A servo reads its output angle with a potentiometer. This part joins the two, and any looseness in it becomes steering error.

- Output gear: a slot 5 x 4 mm with R0.8 corners, 1.8 mm deep, open downwards.
- Potentiometer shaft: 3 mm across with two flats 2 mm apart. The flats run through the slot's mouth to 0.1 mm from its floor.
- The part must stay within the slot's depth.
- Torque: only the potentiometer's friction.
- Travel: 95 degrees either way.
- It must pull off the shaft when the gear is lifted for service, and go together by hand pressure despite the spread of moulded and machined sizes.
- 200,000 a year.

With 0.08 mm of plain clearance at each flat, the shaft could turn about 4 degrees either way: 0.08 over half the flat's 2.24 mm width. A tight fit all round would not tolerate the spread of sizes. So the body is loose and small ribs do the gripping.

The body is 0.08 mm clear of the slot on every side, and has the same clearance at the flats. Twelve half-round ribs of R0.3, eight outside and four on the flats, stand 0.045 mm into their neighbours and are crushed on assembly. They take up the play, yet grip lightly enough to pull off.

Acetal suits this: it is tough, slippery and holds its size in damp. The part is injection moulded as a plain prism, gated in one face. A height of 1.5 mm stays inside the slot, and the walls are a little over 0.8 mm.

The part in CadQuery (millimetres):

```python
"""Potentiometer coupler. Its ribs are crushed between the gear's slot and the potentiometer's flats, and leave no lost motion."""

import cadquery as cq

CRUSH, CRUSH_RIB_R, CRUSH_PLAY = 0.045, 0.3, 0.08  # moulded ribs that yield against the slot and the flats
SLOT_W = 4
SLOT_L = 5
SLOT_R = 0.8
COUPLER_H, COUPLER_RIB_PITCH = 1.5, 1.7
POT_SHAFT_D = 3
POT_FLATS = 2

sunk = 2 * (CRUSH_RIB_R - CRUSH)
bore = (
    cq.Workplane("XY")
    .rect(POT_SHAFT_D + 0.2, POT_FLATS + 2 * CRUSH_PLAY)
    .extrude(COUPLER_H)
    .edges("|Z")
    .fillet(0.2)
)
part = (
    cq.Workplane("XY")
    .rect(SLOT_L - 2 * CRUSH_PLAY, SLOT_W - 2 * CRUSH_PLAY)
    .extrude(COUPLER_H)
    .edges("|Z")
    .fillet(SLOT_R)
    .cut(bore)
)
for along, across in ((SLOT_L - 3 * SLOT_R, SLOT_W - sunk), (SLOT_L - sunk, COUPLER_RIB_PITCH), (COUPLER_RIB_PITCH, POT_FLATS + sunk)):
    ribs = cq.Workplane("XY").rarray(along, across, 2, 2).circle(CRUSH_RIB_R).extrude(COUPLER_H)
    part = part.union(ribs)

result = part
```
